Here is the job for the rotating scale of an optical encoder in a servo motor. A lamp shines through it on to a fixed sensor, which reads 1,024 lines on a 29 mm circle, with an index and three pole tracks beside them.

The disc sits on a brass hub. Taking the hub's seat as datum, the seat is a flat ring 21 mm across, and a nose 11.98 mm in diameter rises 7.9 mm from it. The sensor's face is 1.5 mm above the seat, and the gap between it and the disc must stay within 0.3 to 0.8 mm. The nearest fixed wall is 17.9 mm from the axis.

Speed reaches 4,000 rpm. The air around it can reach 80 °C, and the tracks must stay under the sensor from cold to hot. We build 30,000 motors a year with one disc in each.

The lines are π × 29 / 1,024 = 0.089 mm apart, so the disc has to be clear, flat and steady in size. Glass suits this. From 20 to 80 °C the 14.5 mm track radius grows by 14.5 × 9 × 10⁻⁶ × 60 = 0.008 mm; in polycarbonate it would grow about seven times as much.

The disc is cut from 1 mm soda-lime sheet, which leaves 0.5 mm to the sensor. Its bore is ground to 12 mm, and the metal film that carries the tracks is patterned from a master centred on that bore. The bore thus decides how true the lines run. It has 0.02 mm play on the nose and is cemented, because a press fit would put the edge of the glass in tension.

At 33 mm outside diameter there are 2 mm of glass beyond the line circle and 1.4 mm to the nearest wall.

The model, in CadQuery:

```python
"""Code disc."""

import cadquery as cq

DISC_D = 33
DISC_BORE = 12
DISC_T = 1

outside = DISC_D
bore = DISC_BORE
length = DISC_T

result = (
    cq.Workplane("XY")
    .circle(outside / 2)
    .circle(bore / 2)
    .extrude(length)
)
```
